Inside a robot's hollow upper arm, a motor crank at the shoulder has to move a lever at the elbow. Design the link between them.

Both arms are 25 mm long and stay parallel, so the pins are 200 mm apart. The pins are 6 mm, and each runs in a wrapped bush, 8 mm outside and 5 mm long, that is pressed into your part. At the elbow the link works in a fork with a slot 5.8 mm wide.

The motor gives 33.5 Nm at peak, both ways. At either end of travel the crank stands 52° from square, so the link carries 33.5 / (0.025 x cos 52°) = 2.2 kN, in push or pull. It swings in one plane only, dry and without grease. Ten are needed a year.

The slot settles the thickness: 5 mm, with 0.4 mm free on each side, which also suits the 5 mm bushes. A flat link that thin will buckle sideways first.

I make the shank 8 mm wide. With hinged ends, stainless steel buckles at pi² x 193,000 x 83 / 200² = 4.0 kN, against 2.2 kN. Aluminium of the same section would give way at under 1.5 kN, so steel it is.

In plain pull the shank sees 2,200 / 40 = 55 MPa. The eyes are 14 mm across, which leaves 3 mm on each side of the bush: 2,200 / 30 = 73 MPa. Concave curves of 10 mm radius lead from eye to shank, so there is no sharp corner.

The outline is laser-cut from 304 sheet, and both eyes are then reamed to 8 mm for their bushes.

The model, in OpenSCAD:

```openscad
// Push rod.

$fn = 96;

UPPER_ARM = 200;
LEAD = 0.3;                                         // lead-in chamfer
PUSH_ROD_T = 5;
BUSH_D = 8;
eps = 0.01;

function polar(radius, angle, centre = [0, 0]) =
    [centre[0] + radius * cos(angle), centre[1] + radius * sin(angle)];

// The direction square to the straight run from circle a to circle b, each [x, y, r].
function normal(a, b) =
    atan2(b[1] - a[1], b[0] - a[0]) - acos((a[2] - b[2]) / norm([b[0] - a[0], b[1] - a[1]]));

// The anticlockwise turn from one angle to another, 0 to 360.
function turn(from, to) = ((to - from) % 360 + 360) % 360;

// The face inside a band laid anticlockwise round circles [x, y, r]; it passes inside those with a negative r.
module wrap(circles) {
    n = len(circles);
    polygon([
        for (i = [0 : n - 1])
            let (
                c = circles[i],
                start = normal(circles[(i + n - 1) % n], c),
                end = normal(c, circles[(i + 1) % n]),
                sweep = c[2] > 0 ? turn(start, end) : -turn(end, start),
                steps = ceil(abs(sweep) / 360 * $fn)
            )
            for (k = [0 : steps])
                polar(c[2], start + sweep * k / steps, c)
    ]);
}

// Close holes through a plate, with a lead-in at its top.
module seat(thickness, points, d) {
    for (p = points)
        translate(p) {
            translate([0, 0, -eps])
                cylinder(d = d, h = thickness + 2 * eps);
            translate([0, 0, thickness - LEAD])
                cylinder(r1 = d / 2, r2 = d / 2 + LEAD + eps, h = LEAD + eps);
        }
}

difference() {
    linear_extrude(PUSH_ROD_T)
        wrap([
            [0, 0, 7],
            [-14, -11, -10],
            [-14, 11 - UPPER_ARM, -10],
            [0, -UPPER_ARM, 7],
            [14, 11 - UPPER_ARM, -10],
            [14, -11, -10]
        ]);
    seat(PUSH_ROD_T, [[0, 0], [0, -UPPER_ARM]], BUSH_D);
}
```
